Under the floor of an ultrasonic tank hang 36 live transducers that need a cover against drips and touch. From the middle of the tank's underside they reach 1,014 mm lengthwise, 154 mm sideways and 55 mm down; four pads with M6 threads, at 700 mm lengthwise and 190 mm sideways, offer seats 10 mm below the tank. Tank bearers begin 1,150 mm from the middle at both ends, the tank reaches 95 °C so air must get in and out, one 7 mm supply cable enters from the left end in line with the front transducer row at 130 mm, and 40 covers are needed a year.

The transducers need a tray under them, with air round its edge. It is folded from 1.2 mm stainless 304, laser cut first; at about 12 kg it hangs easily from four M6 screws.

The tray is 2,100 × 350 × 85 mm. That leaves about 35 mm beyond the end transducers, 20 mm beside the outer rows and 39 mm below them for wiring, and its ends stay 100 mm clear of the bearers.

The long sides are turned out into 25 mm rims that meet the pads. Since the pads hold the rims 10 mm below the tank, warm air leaves all round without any louvres that could let drips in. The rim holes are 8 mm, because pads welded to a long tank are never quite in place.

The corners are relieved for folding. A 16 mm hole in the left end, 35 mm above the tray's underside, takes a grommet for the cable.

The model, in CadQuery:

```python
"""Transducer cover.

The origin is under the middle of the tray's floor, 95 mm below the tank's underside; left is -X and front is -Y.
"""

import cadquery as cq

SKIN = 1.2
LONG_BEND = 5
TRANSDUCER_AT = [((i - 5.5) * 180, j * 130) for j in (-1, 0, 1) for i in range(12)]  # 36 of 50 W a tank, 7.8 W a litre
COVER = (2100, 350, 85)
COVER_RIM = 25
COVER_PAD_AT = [(x, y) for x in (-700, 700) for y in (-190, 190)]

length, width, height = COVER
rim, relief = height - SKIN, 2 * LONG_BEND + 3 * SKIN
outer_bend = LONG_BEND + SKIN

# Floor, long walls and rims: half the folded section, mirrored
tray = (
    cq.Workplane("YZ", origin=((relief - length) / 2, 0, 0))
    .moveTo(0, 0)
    .lineTo(width / 2 - outer_bend, 0)
    .tangentArcPoint((outer_bend, outer_bend))
    .lineTo(width / 2, rim - LONG_BEND)
    .tangentArcPoint((LONG_BEND, LONG_BEND))
    .lineTo(width / 2 + COVER_RIM, rim)
    .lineTo(width / 2 + COVER_RIM, height)
    .lineTo(width / 2 + LONG_BEND, height)
    .tangentArcPoint((-outer_bend, -outer_bend))
    .lineTo(width / 2 - SKIN, outer_bend)
    .tangentArcPoint((-LONG_BEND, -LONG_BEND))
    .lineTo(0, SKIN)
    .close()
    .extrude(length - relief)
    .mirror("XZ", union=True)
)

# End walls, folded up from the same floor
ends = (
    cq.Workplane("XY")
    .box(length, width - relief, rim, centered=(True, True, False))
    .edges("|Y and <Z")
    .fillet(outer_bend)
    .faces(">Z or <Y or >Y")
    .shell(-SKIN)
)

pad_holes = cq.Workplane("XY", origin=(0, 0, rim)).pushPoints(COVER_PAD_AT).circle(8 / 2).extrude(SKIN)
end_hole = (
    cq.Workplane("YZ", origin=(-length / 2, TRANSDUCER_AT[0][1], 35))
    .circle(16 / 2)
    .extrude(SKIN)
)

result = tray.union(ends).cut(pad_holes).cut(end_hole)
```
